We need a rubbing pin for the drag brake of an anchor winch. It presses on the polished stainless flange of the drum, 103 mm from the drum's axis, while the anchor falls.

All distances are from the flange's face at rest. The pin slides in a nylon housing with a 20 mm bore, whose mouth is at 9.15 mm and whose floor is at 40.65 mm. The flange can float 7.15 mm toward the housing, and the pin must follow without bottoming. A stainless spring, 13 mm across, 43.5 mm long when free and of 2.4 N/mm, stands on the housing's floor. We want about 26 N on the flange at rest.

The housing is pressed into a steel plate, and its bore tightens there when wet. The pin will be soaked for weeks and must still slide. The flange must not be scored. Yearly need: 250.

Nylon PA6 rubs on polished stainless without scoring it, and a pin turned from rod is cheap to replace.

For 26 N the spring must be compressed by 10.85 mm, to 32.65 mm. Its seat therefore lies 8 mm behind the flange. The pin is 26 mm long with a pocket 18 mm deep, which leaves those 8 mm solid to wear on. The 14 mm pocket guides the spring and keeps a 2.6 mm wall.

At rest 16.85 mm of the pin is inside the housing. Fully in, it still has 7.5 mm to the floor.

The diameter is 19.2 mm. That is 0.8 mm under the bore, because pin and housing both swell, and the plate leaves the housing no room to grow outward.

The rubbing end has a 2 mm chamfer, so its edge doesn't dig in as the flange passes. The tail has 0.5 mm.

CAD program (CadQuery, mm):

```python
"""Brake pin."""

import cadquery as cq

BRAKE_BORE = 20
PIN_L, POCKET_D, POCKET_DEPTH = 26, 14, 18
PIN_PLAY = 0.8  # soaked, the pin still slides where the steel plate grips the housing

pin = (
    cq.Workplane("XY")
    .circle((BRAKE_BORE - PIN_PLAY) / 2)
    .extrude(PIN_L)
    .faces("<Z")
    .chamfer(2)
    .faces(">Z")
    .chamfer(0.5)
    .faces(">Z")
    .workplane()
    .hole(POCKET_D, POCKET_DEPTH)
)

result = pin
```
